- Rotor shaft of a 2,000 rpm servo motor. Positions in mm from the mounting face, plus toward the driven machine.
- Driven end: 22 h6 to +55; key 8×7×36 centred at +34.5, its floor 18 from the far side; M6 thread.
- Lip seal, bore 28: +4.5 to −2.5.
- Front bearing, bore 30: −9.3 to −25.3, pushed rearward by a spring.
- Rotor core, bore 36.06: −30 to −142, with an inner tab 4.9 wide and 2 high; a 3 mm ring at each end, bore 35.94, pressed on.
- Rear bearing, bore 20: −162 to −176, then a 0.5 shim and a 1.2 circlip.
- Tail end at −185: takes a sensor holder's pin, 5.96×8.
- Loads: 700 N radial at +34.5, 300 N axial either way, 30 N m.
- 10,000 a year.

The keyway's inner end is the weak place. Counting only an 18 mm core there, 700 N × 18 mm gives 22 MPa in bending, and 30 N m gives 26 MPa in torsion. C45 carries that easily, and its surface can be induction-hardened where the seal runs.

I turn it from bar and grind the seats between centres; the 60-degree centre holes stay in both ends. A 40 mm collar, only 1.7 mm wide, stops the front bearing on one side and the rotor's front ring on the other. From there the diameters fall toward both ends, so every part can be fitted from one end or the other: 30, 28 and 22 to the front; 36, 26, 20 and 14 to the rear.

The bearing journals are 0.01 mm over nominal, for a light press. The groove for the core's tab is 5 mm wide and 2.3 mm deep, and runs out at the rear so that the packs can enter. The tail has a 6 mm bore for the pin.

The part in build123d (millimetres):

```python
"""Shaft."""

import math
from build123d import *

NOSE_Z = 4.5
LEAD_IN = 0.5
FRONT_BEARING = (30, 62, 16)  # 6206, floating
REAR_BEARING, REAR_Z = (20, 47, 14), -162  # 6204, clamped next to the encoder, whose gap then stays under load and heat
FRONT_JOURNAL, REAR_JOURNAL = FRONT_BEARING[0] + 0.01, REAR_BEARING[0] + 0.01  # k5; the outer rings slide into H7 seats
SHAFT_CLIP_T, SHAFT_GROOVE_D, SHAFT_GROOVE_W = 1.2, 19, 1.3  # DIN 471
SHIM_T = 0.5
WAVE_HIGH = 2.8
WAVE_Z = -6.5
SEAL = (28, 42, 7)
FRONT_BACK = WAVE_Z - WAVE_HIGH - FRONT_BEARING[2]
REAR_BACK = REAR_Z - REAR_BEARING[2]
SHEET, SHEETS = 0.5, 224
STACK, STACK_Z = SHEET * SHEETS, -30
STACK_END = STACK_Z - STACK
ROTOR_SEAT_D = 36
TAB_W = 5
TAB_H = 2
TAB_FLOOR = ROTOR_SEAT_D / 2 - TAB_H - 0.3
BALANCE_T = 3
SHAFT_D, SHAFT_END = 22, 55
SHOULDER_Z = 6.5
KEY_W = 8
KEY_L = 36
KEY_DEEP = 4
KEY_FIT = 0.03  # P9
KEY_Z = SHAFT_END - 2.5 - KEY_L / 2
END_TAP, END_DRILL = 20, 25  # M6
COLLAR_D, NECK_D, TAIL_D, TAIL_Z = 40, 26, 14, -185
CENTRES = (8, 7)  # mouths of the 60 degree centre holes
SEAT_END = STACK_END - BALANCE_T - 1.5
HOLDER_PIN_D = 6
HOLDER_PIN_L = 8
DOWN = (Align.CENTER, Align.CENTER, Align.MAX)


def tan(degrees):
    return math.tan(math.radians(degrees))


def rounded_outline(points, plane=Plane.XY):
    """A closed outline through (x, y) or (x, y, corner radius)."""
    with BuildSketch(plane) as outline:
        with BuildLine():
            Polyline(*[p[:2] for p in points], close=True)
        make_face()
        for radius in sorted({p[2] for p in points if len(p) > 2}):
            corners = [p[:2] for p in points if p[2:] == (radius,)]
            fillet([v for v in outline.vertices() if any(math.dist((v.X, v.Y), c) < 1e-5 for c in corners)], radius)
    return outline.sketch


def half_section(points):
    """The outline (radius, z) of a round piece or cut."""
    return rounded_outline(points, Plane.XZ)


def drilled(d, depth, thread=0, thread_depth=0):
    """A blind hole down from z = 0 with its drill point, and its thread at the major diameter."""
    mouth = [(thread / 2, 0), (thread / 2, -thread_depth), (d / 2, -thread_depth)] if thread else [(d / 2, 0)]
    with BuildPart() as hole:
        revolve(half_section([(0, 0), *mouth, (d / 2, -depth), (0, -depth - d / 2 * tan(20))]), Axis.Z)
    return hole.part


def rearward(x, y, z):
    """A place on a face that looks to the rear: Z toward the rear, Y up."""
    return Location((x, y, z), (0, 180, 0))


SHAFT_GROOVE_Z = REAR_BACK - SHIM_T - SHAFT_CLIP_T


def shaft_steps(steps, way):
    """The outline (radius, z) of steps (diameter, z where it begins, lead-in), from one end of the shaft inward."""
    points = []
    for k, (d, z, lead) in enumerate(steps):
        if k:
            points.append((steps[k - 1][0] / 2, z))
        points += [(d / 2 - lead * (1 if lead <= LEAD_IN else tan(30)), z), (d / 2, z - way * lead)]
    return points


FRONT_STEPS = [(SHAFT_D, SHAFT_END, LEAD_IN), (SEAL[0], SHOULDER_Z, 1.5), (FRONT_JOURNAL, NOSE_Z - SEAL[2], LEAD_IN), (COLLAR_D, FRONT_BACK, 0.3)]
REAR_STEPS = [(TAIL_D, TAIL_Z, 0.3), (REAR_JOURNAL, SHAFT_GROOVE_Z - 2, LEAD_IN), (NECK_D, REAR_Z, 0.3), (ROTOR_SEAT_D, SEAT_END, 1), (COLLAR_D, STACK_Z + BALANCE_T, 0.3)]

with BuildPart() as shaft:
    revolve(half_section([(0, SHAFT_END), *shaft_steps(FRONT_STEPS, 1), *shaft_steps(REAR_STEPS, -1)[::-1], (0, TAIL_Z)]), Axis.Z)
    with BuildSketch(Plane.XZ):
        with Locations((SHAFT_GROOVE_D / 2, SHAFT_GROOVE_Z)):
            Rectangle(2, SHAFT_GROOVE_W, align=Align.MIN)
    revolve(axis=Axis.Z, mode=Mode.SUBTRACT)
    with BuildSketch(Plane.YZ.offset(SHAFT_D / 2 - KEY_DEEP)):
        with Locations((0, KEY_Z)):
            SlotCenterToCenter(KEY_L - KEY_W, KEY_W - KEY_FIT, rotation=90)
    with BuildSketch(Plane.YZ.offset(TAB_FLOOR)):  # for the laminations' tabs
        with Locations((0, (STACK_Z + SEAT_END - TAB_W) / 2)):
            SlotCenterToCenter(STACK_Z - SEAT_END + TAB_W, TAB_W, rotation=90)
    extrude(amount=KEY_DEEP + 1, mode=Mode.SUBTRACT)
    with Locations((0, 0, SHAFT_END)):
        add(drilled(5, END_DRILL, 6, END_TAP), mode=Mode.SUBTRACT)
        Cone(2, CENTRES[0] / 2, (CENTRES[0] / 2 - 2) / tan(30), align=DOWN, mode=Mode.SUBTRACT)
    with Locations(rearward(0, 0, TAIL_Z)):
        add(drilled(HOLDER_PIN_D, HOLDER_PIN_L + 3), mode=Mode.SUBTRACT)
        Cone(2, CENTRES[1] / 2, (CENTRES[1] / 2 - 2) / tan(30), align=DOWN, mode=Mode.SUBTRACT)

result = shaft.part
```
